Below the chin of a close helmet, a plate covers the front of the neck and spreads on to the chest. It hangs on two 4 mm rivets in the chin plate's flange, 79 mm before and 162 mm below the temple pivots, whose heads stand 3 mm off the flange, and it must rock on them by 6°. At the shoulders it laps over a fixed rear plate and lifts away from it as the front opens. With the helmet shut on a table, 219 mm below the pivots, it shares a weight of about 40 N. It lies on clothing, must fit a box 280 mm wide, and carries seven ornamental 4 mm rivets along its border. Yearly number: 600.

Rocking and clothing set the two ends of this plate. At the top, 4.5 mm holes run loosely on the 4 mm rivets, and 1.5 mm sheet under heads 3 mm off the flange leaves 1.5 mm of play. At the bottom, the edge is rolled under by 290° to an outside radius of 3 mm, which hides the cut steel.

The material is DC01 drawing steel. A laser-cut blank is pressed to a flaring cone with a skirt, which is then rolled at the bench. No wall is steeper than 82°, so the pressing leaves its die. A pressed step sets off a border 29 mm deep, with seven 4.2 mm holes at 26° spacing for the ornamental rivets.

The lower edge dips to a point in front, where it reaches the table. The upper part follows the chin plate's flange and runs back far enough to lap over the rear plate.

The model, in CadQuery:

```python
"""Front gorget."""

import math
import cadquery as cq

SHEET = 1.5
GAP = 1  # between plates that swing
LAYER = SHEET + GAP
BEVOR = LAYER
SEAT_X, SEAT_R, SEAT_BLEND = 95, 7, 18  # flat, upright seats keep both pivots on one axis
HEAD = ((96, -20, -28, -36, -42, 26, 0), (91, -47, -28, -5, -16, 26, 0), (86, -66, -25, 18, 4, 26, 0),
        (77, -86, -20, 40, 29, 26, 0), (62, -104, -14, 62, 54, 24, 0), (38, -121, -6, 85, 75, 20, 0),
        (10, -136, 3, 100, 90.5, 16, 0), (-20, -148, 6, 105, 96.5, 14, 0), (-52, -154, -8, 102, 102.5, 14, 0),
        (-83, -155, -15, 92, 100, 15, 2), (-109, -152, -22, 79, 94, 15, 8), (-127, -146, -27, 68, 87.5, 12, 12),
        (-138, -138, -29, 62, 82, 6, 13))
NECK, RIM = (-145, -130, -30, 59, 78, 2, 13), (-217, -202, -55, 112, 122, 0, 0)  # the gorget's cone
FORM = (*HEAD, *(tuple(a + (b - a) * f for a, b in zip(NECK, RIM)) for f in (0, 0.1, 0.25, 0.6, 1, 1.4, 1.8)))
BACK = 14  # behind its widest each row swells by so much, which makes room for the head inside the liner
THROAT_Z, THROAT = -127, 0.3  # below this row the bevor leans back from the form, which opens the gap under the chin
JAW = tuple((z, front + THROAT * max(THROAT_Z - z, 0), *rest) for z, front, *rest in FORM)
LAP = 0.1
FRONT = BEVOR + 2 * LAP + SHEET
GORGET_TOP, BORDER = -146, 29  # z where the cone starts; from the step to the lower edge
GORGET_EDGE = (-230, -219, -208, -206, -210, -218.5, -218.5, -218.5, -218.5)  # z every 30 degrees, from -30 to 210
STEP_R, STEP_RUN, BORDER_RUN, COVE_R, WALL = 2.5, 2.8, 18, 1, 82  # WALL: the steepest slope that leaves the die
ROLL_R, ROLL_RISE, ROLL_RUN, ROLL = 3, 55, 1, 290  # the edge is rolled under by so many degrees, which hides the cut
FRONT_SIDE = ((-230, -230, 0), (-47, -230, 0), (-42, -165, 50), (-42, -151, 3), (-230, -171, 0))
STUDS, STUD_PITCH, STUD_IN = 7, 26, 25  # ornamental border rivets of a plate, degrees apart, length of sheet beyond them
CORNER_AT = (-79, -162)
CORNER_HOLE = 4.5
RIVET_HOLE = 4.2


def row_at(rows, v):
    """The row at v, on the cubic B-spline that the rows control."""
    i = min(int(v), len(rows) - 4)
    t = v - i
    shares = (1 - t) ** 3, 3 * t**3 - 6 * t * t + 4, 3 * (t + t * t - t**3) + 1, t**3
    return [sum(s * size for s, size in zip(shares, column)) / 6 for column in zip(*rows[i:i + 4])]


def level(rows, z):
    """The v of the row at height z."""
    v = 0
    for k in range(1, 24):
        step = (len(rows) - 3) / 2**k
        v += step * (row_at(rows, v + step)[0] > z)
    return v


def point(rows, angle, v):
    """A point of an egg-shaped row, from 0 degrees in front to 180 behind; round the pivot it blends into the seat."""
    z, front, widest, back, half, keel, drop = row_at(rows, v)
    s, c = math.sin(math.radians(angle)), math.cos(math.radians(angle))
    x, y = (half + keel) * s - keel, ((front + back) * c * c + (front - back) * c) / 2 + widest * s * s
    y, z = y + BACK * min(c, 0) ** 2, z - drop * c
    away = max(math.hypot(y, z) - SEAT_R, 0) / SEAT_BLEND
    return cq.Vector(x + (SEAT_X - x) / (1 + away**4), y, z)


def frame(rows, angle, v, lift):
    """That point raised by lift, the way down the form there, and the way out of it."""
    p = point(rows, angle, v)
    down = (point(rows, angle, v + 0.001) - p).normalized()
    out = down.cross(point(rows, angle + 0.01, v) - p).normalized()
    return p + out * lift, down, out


def body(lift, top=90, bottom=-178, rows=FORM, step=2):
    """The left half of a form grown by lift, lofted a little past the centre plane."""
    v0, v1, sections = level(rows, top), level(rows, bottom), []
    count = round(5 * (v1 - v0))
    for i in range(count + 1):
        points = [frame(rows, angle, v0 + (v1 - v0) * i / count, lift)[0] for angle in range(-6, 187, step)]
        a, b = points[0], points[-1]
        if i in (0, count):  # flat ends
            points = [cq.Vector(p.x, p.y, a.z + (b.z - a.z) * (p.y - a.y) / (b.y - a.y)) for p in points]
        spline = cq.Edge.makeSpline(points, parameters=list(range(len(points))))
        sections.append(cq.Wire.assembleEdges([spline, cq.Edge.makeLine(b, a)]))
    return cq.Solid.makeLoft(sections)


def facing(at, out):
    return cq.Plane(at, cq.Vector(0, 0, 1).cross(out), out)


def spot(solid, y, z):
    """The tangent plane where a solid is met from the left at (y, z)."""
    start = cq.Vector(300, y, z)
    inside = cq.Edge.makeLine(start, cq.Vector(0, y, z)).intersect(solid)
    at = max((v.Center() for v in inside.Vertices()), key=lambda p: p.x)
    face = solid.facesIntersectedByLine(start, cq.Vector(-1, 0, 0))[0]
    return facing(at, face.normalAt(at))


def flipped(v):
    return cq.Vector(-v.x, v.y, v.z)


def pair(plane):
    """A place on the left, and the same on the right."""
    return [plane, facing(flipped(plane.origin), flipped(plane.zDir))]


def outline(corners):
    """A side view with rounded corners."""
    points = [(y, z) for y, z, _ in corners]
    view = cq.Sketch().polygon([*points, points[0]])
    for y, z, radius in corners:
        if radius:
            view = view.reset().vertices(cq.selectors.NearestToPointSelector((y, z, 0))).fillet(radius)
    return view.reset()


def gorget_line(angle, lift, depth=0):
    """The gorget's section at an angle, at depth under its outside: cone, step, border and rolled edge."""
    at, down, out = frame(FORM, angle, level(FORM, NECK[0] - 20), lift)
    edge_z = row_at([(z,) for z in GORGET_EDGE], min(abs(angle), 180) / 30)[0]
    top, edge = ((point(FORM, angle, level(FORM, z)) - at).dot(down) for z in (GORGET_TOP, edge_z))
    fall = WALL + math.degrees(math.asin(down.z))
    bends = (STEP_R, -fall, STEP_RUN), (COVE_R, fall, BORDER_RUN), (COVE_R, ROLL_RISE, ROLL_RUN), (ROLL_R, -ROLL, 0)
    section = (
        cq.Workplane(cq.Plane(at, down, down.cross(out)))
        .moveTo(top, -depth)
        .lineTo(edge - BORDER, -depth)
    )
    heading = 0
    for radius, turn, run in bends:
        chord = 2 * (radius + math.copysign(depth, turn)) * math.sin(math.radians(abs(turn) / 2))
        way = math.radians(heading + turn / 2)
        section = section.tangentArcPoint((chord * math.cos(way), chord * math.sin(way)))
        heading += turn
        if run:
            way = math.radians(heading)
            section = section.line(run * math.cos(way), run * math.sin(way))
    return section.wire().val()


def gorget(lift, angles, side_view):
    sections = []
    for angle in angles:
        a, b = (gorget_line(angle, lift, depth) for depth in (0, SHEET))
        sections.append(cq.Wire.assembleEdges([
            *a.Edges(),
            *b.Edges(),
            cq.Edge.makeLine(a.startPoint(), b.startPoint()),
            cq.Edge.makeLine(a.endPoint(), b.endPoint()),
        ]))
    cone = cq.Solid.makeLoft(sections)
    half = cq.Workplane("YZ").placeSketch(side_view).extrude(130).intersect(cq.Workplane(obj=cone))
    return half.union(half.mirror("YZ"))


def studs(lift):
    """The border rivets, evenly spaced to both sides of the middle one."""
    places = []
    for angle in (i * STUD_PITCH for i in range(STUDS // 2 + 1)):
        line = gorget_line(angle, lift)
        at = line.positionAt(1 - STUD_IN / line.Length())
        places += pair(facing(at, frame(FORM, angle, level(FORM, at.z), 0)[2]))
    return places[1:]


CORNERS = pair(spot(body(BEVOR, 30, rows=JAW), *CORNER_AT))
FRONT_STUDS = studs(FRONT)

piece = gorget(FRONT, range(-6, 109, 6), outline(FRONT_SIDE))
for places, diameter in ((FRONT_STUDS, RIVET_HOLE), (CORNERS, CORNER_HOLE)):
    for place in places:
        piece = piece.cut(cq.Workplane(place).circle(diameter / 2).extrude(7, both=True))

result = piece
```
